- A rail that keeps tall bottles from toppling out of a bin in a cabinet door. A wider rail below holds their feet.
- The bin's end walls are oak, 415.5 mm apart. Each can be housed up to 7 mm deep.
- The rail's middle is 115 mm above the bin's floor. The lower rail ends at 55 mm, and labels should show between and above the two.
- Room for it: from 90 to 102 mm behind the door's slats.
- When the door is swung and stopped, allow for 9 kg of bottles pressing on it at one g: 88 N, spread out.
- Hands and glass brush past it daily.
- Two are used in each cabinet, so 1,200 a year.

Oak strip suits the oak walls and is kind to glass. I make it 8 mm thick and 48 mm high. It holds a bottle from 91 to 139 mm above the bin's floor, and leaves 36 mm open above the lower rail for labels.

If this rail takes the whole 88 N alone, the bending moment is 88 × 0.4155 / 8 = 4.6 N m. On a section modulus of 512 mm³ that gives about 9 MPa, roughly a tenth of what oak breaks at.

The length is 429.5 mm, so each end fills a 7 mm housing and is glued there. All long edges have a 2 mm radius. It feels smooth to the hand, and it fits a housing cut with a small router bit without squaring the corners. The strip is moulded in long lengths and cut to a stop.

The model, in CadQuery:

```python
"""Narrow guard. Origin: the middle of its lower edge on the slats' side,
91 mm above the bin's floor and 90 mm behind the slats; y runs away from them."""

import cadquery as cq

WIDTH = 910
GUARD_T = 8
STRIP_R, HOUSING = 2, 7  # rounded edges and housed ends of all strips
DOOR_GAP = 1.5
WALL_T = 23
BIN_SIDE_T = 15
NARROW_H = 48
WALL_X = WIDTH / 2 - WALL_T
GUARD_L = WALL_X - DOOR_GAP - BIN_SIDE_T + 2 * HOUSING
length = GUARD_L
depth = GUARD_T
height = NARROW_H

piece = (
    cq.Workplane("XY")
    .box(length, depth, height, centered=(True, False, False))
    .edges("|X")
    .fillet(STRIP_R)
)

result = piece
```
